Between a lens carriage and the heated platen below it is an open gap through which stray light reaches a camera. We need something to shade that gap, all round the beam.

Heights are from the carriage's flat underside, downwards; plan sizes are centred on the beam. The carriage's opening is 109 x 73 mm. The platen carries a flat steel frame, 136 x 96 outside and 107 x 71 inside, at up to 105 °C. Its top face is 16.2 mm down at rest, 13.9 mm with a standard sample plate clamped, and 11.5 mm at its upper stop, which a taller plate may reach. Screw heads of 5.6 mm diameter stand 2.4 mm up from the frame at x ±63, y ±30.

It must not hold the platen down or jam it. 1,500 a year.

Since the gap varies from 16.2 to 11.5 mm, a rigid wall would either leave a wide slit or stop the platen. A ring of very soft black silicone foam, glued under the carriage, can give, and it stands the heat.

It is 13 mm high. At rest it hangs 3.2 mm clear of the hot frame. With a standard plate the slit closes to 0.9 mm, and with the platen at its upper stop the foam is squeezed by 1.5 mm, about 12%. The remaining slit is the price of adding no force in normal use.

The inside matches the 109 x 73 mm opening, so it does not cut into the beam. The outside is 119 x 83 mm: a wall 5 mm thick that lands wholly on the frame and passes the screw heads by 0.7 mm. A laser cuts it, because a steel-rule die would squash so tall and thin a wall and leave curved edges.

CAD program (FreeCAD, mm):

```python
"""Light skirt."""

import FreeCAD as App
import Part
from FreeCAD import Vector

BEAM = (109, 73)
LIGHT_SKIRT = (119, 83, 13)


def rounded_box(size, height, r):
    x, y = size[:2]
    box = Part.makeBox(x, y, height, Vector(-x / 2, -y / 2, 0))
    corners = [e for e in box.Edges if e.BoundBox.ZLength > height / 2]
    return box.makeFillet(r, corners)


outer = LIGHT_SKIRT
inner = BEAM
t = LIGHT_SKIRT[2]
r = 6

ring = rounded_box(outer, t, r)
ring = ring.cut(rounded_box(inner, t, max(r - (outer[0] - inner[0]) / 2, 1)))

result = ring
Part.show(result)
```
